A low roller conveyor carries stacks of boards weighing up to 26,000 N. Its two side frames take that weight straight to the floor. What we need here is the member that joins them at each end and keeps them parallel and square.

Heights are from the floor, lengths from the conveyor's middle line.
- The side frames' inner faces are 1,638 mm apart. Their inward flanges reach up to 21 mm.
- The last roller's surface is 62 mm from the frame's end, and the roller tops are at 163 mm. Near the right frame, a chain runs round this roller's sprocket and reaches to 52.5 mm from the frame's end.
- At one end, a light sensor looks up at the stack from the middle line. It is 18 mm high, with a 2 mm lens on top and two M4 screws 30 mm apart. Its lead must run protected and come out underneath, 780 mm toward the right side, through a rubber grommet that takes a 12 mm hole.

Forklift traffic and dust are normal. Make one design for both ends, 120 pieces a year.

A frame that leans bends this member, and a frame that tips end to end twists it. A closed tube resists both, and it also hides the sensor's lead. I take 50 × 100 × 4 mm S235 box tube, sawn to 1,638 mm, welded between the frames and painted.

It stands on edge. Flush with the frame's end, its 50 mm width leaves 12 mm to the last roller, but only 2.5 mm to the chain. So it must not be welded more than 1 mm inward of flush. Set from 35 to 135 mm high, it clears the frames' flanges, and the sensor's lens ends at 155 mm. The heads of its screws, 4 mm high, end at 157 mm, 6 mm below the roller tops.

The 4 mm wall holds more than five turns of an M4 thread, so the sensor needs no nuts. A 12 mm hole between its screws lets the lead into the tube. A second one, in the opposite wall 780 mm along, lets it out through the grommet, which keeps it off the drilled edge.

Both ends get the same drilled piece, which saves keeping two kinds; at the end without a sensor the holes stay unused.

The model, in build123d:

```python
"""Stack end.

The tube is drawn along z, from its own middle: +z points to the conveyor's right side and +y is up, as at the end with the sensor. y = 0 lies 85 mm above the floor.
"""

from build123d import *

SENSOR_PITCH = 30
STACK_W = 1650
STACK_T = 6
STACK_IN = STACK_W - 2 * STACK_T
STACK_END = (50, 100, 4)
STACK_SENSOR_X, STACK_LEAD_X, LEAD_HOLE = 0, 780, 12  # the sensor lies on the centre line, under a stack of any width
EX, EY, EZ = Vector(1, 0, 0), Vector(0, 1, 0), Vector(0, 0, 1)
BOTH = (-1, 1)
CUT = Mode.SUBTRACT


def at(x, y, z, up=EZ, along=None):
    return Plane((x, y, z), x_dir=along or (EY if abs(up.X) > 0.9 else EX), z_dir=up).location


def boss(d, length, points=((0, 0),), way=EZ, mode=Mode.ADD):
    """A cylinder from each point along the way."""
    with Locations(*[at(*Vector(p), way) for p in points]):
        Cylinder(d / 2, length, align=(Align.CENTER, Align.CENTER, Align.MIN), mode=mode)


def holes(d, depth, points=((0, 0),), way=EZ):
    boss(d, depth, points, way, CUT)


def rounded(w, h, radius, wall=0):
    with BuildSketch() as sketch:
        RectangleRounded(w, h, radius)
        if wall:
            RectangleRounded(w - 2 * wall, h - 2 * wall, radius - wall, mode=CUT)
    return sketch.sketch


def box_tube(w, h, wall, length):
    with BuildPart() as tube:
        extrude(rounded(w, h, 2 * wall, wall), amount=length / 2, both=True)
    return tube.part


_, high, wall = STACK_END
with BuildPart() as end:
    add(box_tube(*STACK_END, STACK_IN))
    holes(4, wall, [(0, high / 2, STACK_SENSOR_X + s * SENSOR_PITCH / 2) for s in BOTH], -EY)
    holes(LEAD_HOLE, wall, [(0, high / 2, STACK_SENSOR_X), (0, wall - high / 2, STACK_LEAD_X)], -EY)

result = end.part
```
